This part carries an underwater vehicle's electronics in a tube of 82.5 mm bore and stays on the rear cap when the tube is drawn off. From the tube's centre (x port, y aft, z up, mm), the cap's face is at y = 87, with M3 threads at x = ±25, z = 3; its last 16 mm are 76 mm in bore. Board holes: computer 49 × 58 about y = −12, seat z = 0; modem 38 apart at y = −49.5, z = 14; hung below, control board 51 × 65 about y = −19, z = −11, and speed controller 30.5 square about y = 40, z = −9.35; compass 16 apart at z = 27, facing ahead. A cooling bar 22 wide, z = −7.85 to −1.5, reaches from the cap to y = −31; its foot on the cap is 41 wide and 8 deep. A 22.8 × 12.2 servo turns about x at y = −84, z = 0, with its ears on a face at x = −1 that looks to port, and screws at y = −92.6 and −64.8. Thirty a year.

Boards sit above, below and across the front, at five heights. Sintered PA12 makes all these seats in one piece, without a mould for 30 a year, and it insulates.

The base is a 3 mm plate, 74 mm wide, stiffened by two ribs 6 mm deep. Only its rear end can be screwed, through two feet that fit inside the cap's 76 mm bore. An 82 mm ring at the front therefore rests in the tube with 0.5 mm of play and carries that end; it also has the compass's seat.

Each board gets 5.5 mm bosses with 1.7 mm holes for thread-forming screws, so no inserts are needed. A slot 23 mm wide lets the cooling bar pass through the plate to within 1.5 mm of computer and speed controller, a gap for thermal pads.

The servo hangs ahead of the ring on a wall 7.5 mm thick, in a window with 0.5 mm of play. A round hole in the plate behind it takes its wires down to the control board.

The part in build123d (millimetres):

```python
"""Tray."""

from build123d import *

def corners(x, y):
    return [(i * x, j * y) for j in (-1, 1) for i in (1, -1)]


CLEAR = {2: 2.4, 2.5: 2.9, 3: 3.4, 4: 4.5, 5: 5.5}
PILOT = 1.7  # for 2.2 thread-forming screws
BAR_Y = 77
BAR_W = 36
BAR_EDGE = BAR_Y + BAR_W / 2
FLANGE_T = 8
HULL_HALF = BAR_EDGE - FLANGE_T
TRAY_X, TRAY_Y, TRAY_Z, TRAY_RING = 37, (-64, 62), (-7, -4), (82, 70, 3)
TRAY_BOSS, TRAY_BOSS_H = 5.5, 4
TRAY_SCREWS, TRAY_FOOT, SERVO_WIRE_HOLE = [(25, 3), (-25, 3)], (7, 4, 14), (-15, -58.5)
HEAT_BAR = (22, 6.35)
HEAT_BAR_Y = -31
GAP_PAD_FITTED = 1.5
HEAT_BAR_Z = TRAY_Z[1] + TRAY_BOSS_H - GAP_PAD_FITTED - HEAT_BAR[1]
COMPUTER_Y = -2
COMPUTER_HOLES = [(x, y - 10) for x, y in corners(24.5, 29)]
MODEM_Y = -49.5
MODEM_HOLES = [(19, 0), (-19, 0)]
MODEM_POST = 18
COMPASS, COMPASS_Z, COMPASS_HOLES = (22, 14), 27, [(8, 0), (-8, 0)]  # on the tray's ring, far from the power leads
BOARD_Y = -19
BOARD_HOLES = corners(25.5, 32.5)
ESC_Y = 40
ESC_HOLES = corners(15.25, 15.25)
ESC_Z = HEAT_BAR_Z - GAP_PAD_FITTED
TILT_Y = -84
SERVO = (22.8, 12.2)
SERVO_AXIS = 6.1
SERVO_HOLES = (8.6, -19.2)
SERVO_X = -1
SERVO_WALL = 7.5
BELOW = (Align.CENTER, Align.CENTER, Align.MAX)
ABOVE = (Align.CENTER, Align.CENTER, Align.MIN)


def ahead(x, y, z):
    return Location(Plane((x, y, z), x_dir=(1, 0, 0), z_dir=(0, -1, 0)))


def under(x, y, z):
    return Location((x, y, z), (180, 0, 0))


def bore(d, depth):
    Cylinder(d / 2, depth, align=BELOW, mode=Mode.SUBTRACT)


def shifted(points, y):
    return [(a, b + y) for a, b in points]


thick = TRAY_Z[1] - TRAY_Z[0]
servo_mid = TILT_Y + SERVO[0] / 2 - SERVO_AXIS
with BuildPart() as tray:
    with BuildSketch(Plane.XY.offset(TRAY_Z[0])):
        with Locations((0, TRAY_Y[0])):
            Rectangle(2 * TRAY_X, TRAY_Y[1] - TRAY_Y[0], align=(Align.CENTER, Align.MIN))
        with Locations((SERVO_X, TRAY_Y[0])):
            Rectangle(21, 6, align=(Align.MIN, Align.CENTER), mode=Mode.SUBTRACT)
        with Locations(*[(x, TRAY_Y[1]) for x, _ in TRAY_SCREWS]):
            Rectangle(TRAY_FOOT[0], HULL_HALF - TRAY_Y[1], align=(Align.CENTER, Align.MIN))
        with Locations((0, HEAT_BAR_Y - 6)):
            RectangleRounded(HEAT_BAR[0] + 1, 2 * HULL_HALF, 4, align=(Align.CENTER, Align.MIN), mode=Mode.SUBTRACT)
        with Locations(SERVO_WIRE_HOLE):
            Circle(3, mode=Mode.SUBTRACT)
    extrude(amount=thick)
    with Locations(*[(i * (TRAY_X - 4), sum(TRAY_Y) / 2, TRAY_Z[0]) for i in (1, -1)]):
        Box(2, TRAY_Y[1] - TRAY_Y[0], 6, align=BELOW)
    with BuildSketch(Plane.XZ.offset(-TRAY_Y[0])):
        Circle(TRAY_RING[0] / 2)
        Circle(TRAY_RING[1] / 2, mode=Mode.SUBTRACT)
        with Locations((0, COMPASS_Z - 4)):
            Rectangle(COMPASS[0], TRAY_RING[1] / 2 - COMPASS_Z + 6, align=(Align.CENTER, Align.MIN))
    extrude(amount=-TRAY_RING[2])
    with Locations(*[(x, HULL_HALF - TRAY_FOOT[1] / 2, TRAY_Z[0]) for x, _ in TRAY_SCREWS]):
        Box(*TRAY_FOOT, align=ABOVE)
    with Locations(*[ahead(x, HULL_HALF - TRAY_FOOT[1], z) for x, z in TRAY_SCREWS]):
        bore(CLEAR[3], TRAY_FOOT[1])
    for seats, height in (([Pos(x, y, TRAY_Z[1] + TRAY_BOSS_H) for x, y in shifted(COMPUTER_HOLES, COMPUTER_Y)], TRAY_BOSS_H),
                          ([Pos(x, y, TRAY_Z[1] + MODEM_POST) for x, y in shifted(MODEM_HOLES, MODEM_Y)], MODEM_POST),
                          ([under(x, y, TRAY_Z[0] - TRAY_BOSS_H) for x, y in shifted(BOARD_HOLES, BOARD_Y)], TRAY_BOSS_H),
                          ([under(x, y, ESC_Z) for x, y in shifted(ESC_HOLES, ESC_Y)], TRAY_Z[0] - ESC_Z),
                          ([ahead(x, TRAY_Y[0] - TRAY_BOSS_H, z) for x, z in shifted(COMPASS_HOLES, COMPASS_Z)], TRAY_BOSS_H)):
        with Locations(*seats):
            Cylinder(TRAY_BOSS / 2, height, align=BELOW)
            bore(PILOT, TRAY_BOSS_H + 2)
    with BuildSketch(Plane.YZ.offset(SERVO_X)):
        with Locations((TILT_Y - 2.5, 0)):
            Circle(9.5)
            Rectangle(TRAY_Y[0] + 4 - TILT_Y + 2.5, 19, align=(Align.MIN, Align.CENTER))
        with Locations((servo_mid, 0)):
            Rectangle(SERVO[0] + 0.5, SERVO[1] + 0.5, mode=Mode.SUBTRACT)
        with Locations(*[(TILT_Y - x, 0) for x in SERVO_HOLES]):
            Circle(PILOT / 2, mode=Mode.SUBTRACT)
    extrude(amount=-SERVO_WALL)

result = tray.part
```
